The starboard bed girder of an 8.4 m planing boat carries diesel, batteries and fuel tanks and stiffens the bottom; 200 are needed a year, by a shop that can't laminate large parts by hand. From centre line, stern and base line, its middle lies at x = 286 mm and its level top at z = 630, on a V-bottom that rises there from z = 515 aft to 570 forward, between a transom core leaning 13 degrees (y = 172 at the top) and y = 4,850. M12 bolts pass its top into a tapped bar 30 x 15 mm inside it, at y = 490, 630, 1190, 1330, 1585, 1765, 1845, 1985, 2125, 2297, 3473, 3577 and 4753; 26.7 mm drain tubes cross it 24 mm above the bottom at y = 300, 2290 and 3590, and each engine foot, 72 x 180 mm, presses with 4 kN in a slam, amid oil and bilge water.

The girder needs a level top over a sloping bottom, and a hollow for the tapped bar. I choose a hat section in phenolic, cured in a closed mould, which needs no laminating by hand.

- The crown is 104 mm wide. Its 12 mm edge radii leave about 82 mm flat, enough for the 72 mm engine foot.
- The flanks lean 6 degrees, so the part leaves the mould.
- Walls are 5 mm. Under a foot, two flanks of 5 x 180 mm carry 4 kN with about 2 MPa.
- Flanges reach 115 mm to either side of the middle and follow the bottom, for a wide bond.
- The fore end is closed against bilge water. The aft end is open and butts on the transom core.
- The thirteen bolt holes are 13.5 mm. The tube holes are 27 mm and lie along the fall of the bottom, so the outer bay drains to the keel.

CAD program (CadQuery, mm):

```python
"""Stringer starboard."""

import math
import cadquery as cq

BOND = 0.1  # adhesive line
UP = cq.Vector(0, 0, 1)
CLEAR = {3: 3.4, 4: 4.5, 5: 5.5, 6: 6.6, 8: 9, 10: 11, 12: 13.5, 16: 17.5}  # clearance holes by thread
LENGTH, BEAM = 8400, 1930
KEEL = 380
RIM = 1255
WIDEST, BOW_RADIUS, STERN_TAPER = 3000, 16400, 0.65  # the sheer in plan: a straight run, then one arc
STERN, STEM = 6, LENGTH - 5  # ends of the hull moulding; stern panel and bow fender make up the length
BAND = 3
HULL_WALL = 7
HULL_BOTTOM = 11
TRANSOM = 51
TRANSOM_KNUCKLE, UPPER_RAKE, DRIVE_RAKE = 1100, 2, 13  # standard sterndrive transom, 13 degrees and 51 thick
STEM_FROM, STEM_LEAN = 6000, 1.4  # forward of here the sections lean, until the last one is the stem's face
CHINE_FLAT, KNUCKLE_STEP = 0.06, 7
HULL_ROWS = [  # station, keel height, chine half width, chine height, knuckle height
    (0, 380, 850, 725, 1055), (600, 380, 853, 730, 1052), (1200, 380, 856, 735, 1049), (1800, 380, 857, 740, 1046),
    (2400, 380, 855, 745, 1044), (3000, 380, 846, 750, 1044), (3600, 380, 820, 754, 1045), (4200, 381, 770, 758, 1049),
    (4800, 389, 692, 763, 1056), (5400, 412, 590, 771, 1065), (6000, 458, 472, 783, 1076), (6600, 535, 347, 799, 1088),
    (7200, 630, 226, 818, 1100), (7800, 732, 115, 838, 1112), (STEM, 836, 16, 858, 1124)]
STRINGER_AT, STRINGER_TOP, STRINGER_RUN = 286, 630, (120, 4850)  # 572 between centres: the standard 22.5 inch engine beds
STRINGER_CROWN, STRINGER_FLANGE, STRINGER_WALL, STRINGER_DRAFT = 52, 115, 5, 6
LIMBERS_AT, LIMBER_HIGH = (300, 2290, 3590), 24  # ahead of transom, engine bulkhead and middle frame; above the bottom
LIMBER, LIMBER_HOLE = (26.7, 2.9, 150), 27  # 3/4 inch schedule 40 pipe: outside, wall, length
PANEL = 12
ENGINE_FEET = (560, 1260)
MOUNT_BOLTS = 140
PUMP_BRIDGE_AT, PUMP_BRIDGE = 1675, (70, 438, 260, 3)  # half floor, floor height, length, sheet
TANKS_AT = (2885, 4165)
TANK_LONG = 1070
TANK_SHEET = 3
LUG_HOLE = 50
BATTERY_AT = 1985
BATTERY_BOLTS = (-140, 140)


def tan(degrees):
    return math.tan(math.radians(degrees))


BOW_ARC_FROM = WIDEST - BOW_RADIUS * math.sin(math.radians(STERN_TAPER))


def half_breadth(y, inset=0):
    radius = BOW_RADIUS - inset
    on_arc = max(y, BOW_ARC_FROM)
    return BEAM / 2 - BOW_RADIUS + math.sqrt(radius**2 - (on_arc - WIDEST) ** 2) - (on_arc - y) * tan(STERN_TAPER)


def hull_lines(row):
    """Starboard points of one section: keel, chine flat, chine, knuckle, rim."""
    station, keel, wide, chine, knuckle = row
    lean = STEM_LEAN * (max(station - STEM_FROM, 0) / (STEM - STEM_FROM)) ** 2
    rim = half_breadth(station, BAND)
    side = lambda z: wide + (rim - wide) * (z - chine) / (RIM - chine)
    half = [(0, keel), (wide * (1 - CHINE_FLAT), chine), (wide, chine), (side(knuckle), knuckle), (side(RIM + 5), RIM + 5)]
    return [cq.Vector(x, station - lean * (RIM - z), z) for x, z in half]


def hull_inside(k, depth=0):
    """Points of the inner skin's bottom at row k, or `depth` further in: keel, chine flat."""
    wall, topside = HULL_BOTTOM + depth, HULL_WALL + depth
    here = hull_lines(HULL_ROWS[k])
    aft, fore = (hull_lines(HULL_ROWS[i]) for i in (max(k - 1, 0), min(k + 1, len(HULL_ROWS) - 1)))
    square = cq.Vector(1, 0, 0).cross(here[4] - here[0])
    inward = lambda a, b, j: (here[b] - here[a]).cross(fore[j] - aft[j]).normalized()

    def moved(j, n1, d1, n2, d2):
        shift = n2.cross(square) * d1 + square.cross(n1) * d2
        return here[j] + shift * (1 / n1.dot(n2.cross(square)))

    keel = moved(0, inward(0, 1, 0), wall, cq.Vector(1, 0, 0), 0)
    flat = moved(1, inward(0, 1, 1), wall, UP, wall)
    chine = moved(2, UP, wall, inward(2, 4, 2), topside + KNUCKLE_STEP / 2)
    flat = cq.Vector(min(max(flat.x, 3), max(chine.x, 5) - 2), flat.y, flat.z)
    keel = min(keel, cq.Vector(0, flat.y - 2 * STEM_LEAN, flat.z - 2), key=lambda p: p.z)
    return keel, flat


def bottom_lines(depth):
    """The keel and chine flat lines, faired through evenly spaced sections."""
    runs = zip(*(hull_inside(k, depth) for k in range(len(HULL_ROWS))))
    return [cq.Edge.makeSpline(list(run), parameters=[float(k) for k in range(len(run))]) for run in runs]


def fair_point(line, y):
    """Where a faired line passes station y."""
    spacing = HULL_ROWS[1][0] - HULL_ROWS[0][0]
    at = y / spacing
    for _ in range(10):
        at += (y - line.positionAt(at, mode="parameter").y) / spacing
    return line.positionAt(at, mode="parameter")


def hull_at(y):
    """Keel and chine flat in x and z, just clear of the inner skin over a bulkhead's thickness."""
    pairs = [(fair_point(line, y), fair_point(line, y + PANEL)) for line in bottom_lines(2 * BOND)]
    return [(min(a.x, b.x), max(a.z, b.z)) for a, b in pairs]


def stringer_hat(wall):
    top, half, low = STRINGER_TOP - wall, STRINGER_CROWN - wall * 0.9, KEEL
    spread = half + (top - low) * tan(STRINGER_DRAFT)
    return (
        cq.Workplane("XZ", origin=(STRINGER_AT, STRINGER_RUN[0] - 20, 0))
        .polyline([(-spread, low), (spread, low), (half, top), (-half, top)])
        .close()
        .extrude(-(STRINGER_RUN[1] - STRINGER_RUN[0] + 40))
        .edges("|Y and >Z")
        .fillet(12 - wall)
    )


def under_hold(depth, half):
    """What lies below the hull's inside, along the stringer."""
    bottom = cq.Face.makeRuledSurface(*bottom_lines(depth))
    return (
        cq.Workplane(origin=(STRINGER_AT - half, STRINGER_RUN[0] - 20, KEEL))
        .box(2 * half, STRINGER_RUN[1] - STRINGER_RUN[0] + 40, 720 - KEEL, centered=False)
        .split(bottom)
        .solids("<Z")
    )


def aft_end(z):
    """Aft it butts on the transom core."""
    knuckle = STERN + (RIM - TRANSOM_KNUCKLE) * tan(UPPER_RAKE)
    core = (TRANSOM + BOND) / math.cos(math.radians(DRIVE_RAKE))
    return knuckle + (TRANSOM_KNUCKLE - z) * tan(DRIVE_RAKE) + core


def fore_end(z):
    return STRINGER_RUN[1] + (STRINGER_TOP - z) * 0.02


low, high = KEEL - 20, 740
between_ends = (
    cq.Workplane("YZ", origin=(STRINGER_AT, 0, 0))
    .polyline([(aft_end(low), low), (fore_end(low), low), (fore_end(high), high), (aft_end(high), high)])
    .close()
    .extrude(STRINGER_FLANGE + 50, both=True)
)

stringer_outside = (
    stringer_hat(0)
    .union(under_hold(BOND + STRINGER_WALL, STRINGER_FLANGE))
    .intersect(between_ends)
)

# Closed at the fore end, and open toward the transom core.
stringer_room = stringer_hat(STRINGER_WALL).intersect(between_ends.translate((0, -STRINGER_WALL, 0)))

MOUNT_HOLES = [y + k * MOUNT_BOLTS / 2 for y in ENGINE_FEET for k in (-1, 1)]
BRIDGE_HOLES = [PUMP_BRIDGE_AT + k * (PUMP_BRIDGE[2] / 2 - 40) for k in (-1, 1)]
BATTERY_HOLES = [BATTERY_AT + y for y in BATTERY_BOLTS]
TANK_HOLES = [y + k * (TANK_LONG / 2 + TANK_SHEET + LUG_HOLE) for y in TANKS_AT for k in (-1, 1)]
BED_HOLES = MOUNT_HOLES + BRIDGE_HOLES + BATTERY_HOLES + [BATTERY_AT] + TANK_HOLES


def limber_seats():
    """The middle of each tube, which lies along the fall of the bottom."""
    seats = []
    for y in LIMBERS_AT:
        (_, keel), (wide, flat) = hull_at(y)
        middle = (STRINGER_AT, y, keel + (flat - keel) * STRINGER_AT / wide + LIMBER_HIGH)
        seats.append(cq.Plane(origin=middle, xDir=(0, 1, 0), normal=(wide, 0, flat - keel)))
    return seats


bed_drills = (
    cq.Workplane("XY", origin=(STRINGER_AT, 0, STRINGER_TOP))
    .pushPoints([(0, y) for y in BED_HOLES])
    .circle(CLEAR[12] / 2)
    .extrude(-(STRINGER_WALL + 4))
)

part = (
    stringer_outside
    .cut(stringer_room)
    .cut(under_hold(BOND, STRINGER_FLANGE + 20))
    .cut(bed_drills)
)

for seat in limber_seats():
    part = part.cut(
        cq.Workplane(seat)
        .workplane(offset=LIMBER[2] / 2)
        .circle(LIMBER_HOLE / 2)
        .extrude(-(LIMBER[2] + 10))
    )

result = part
```
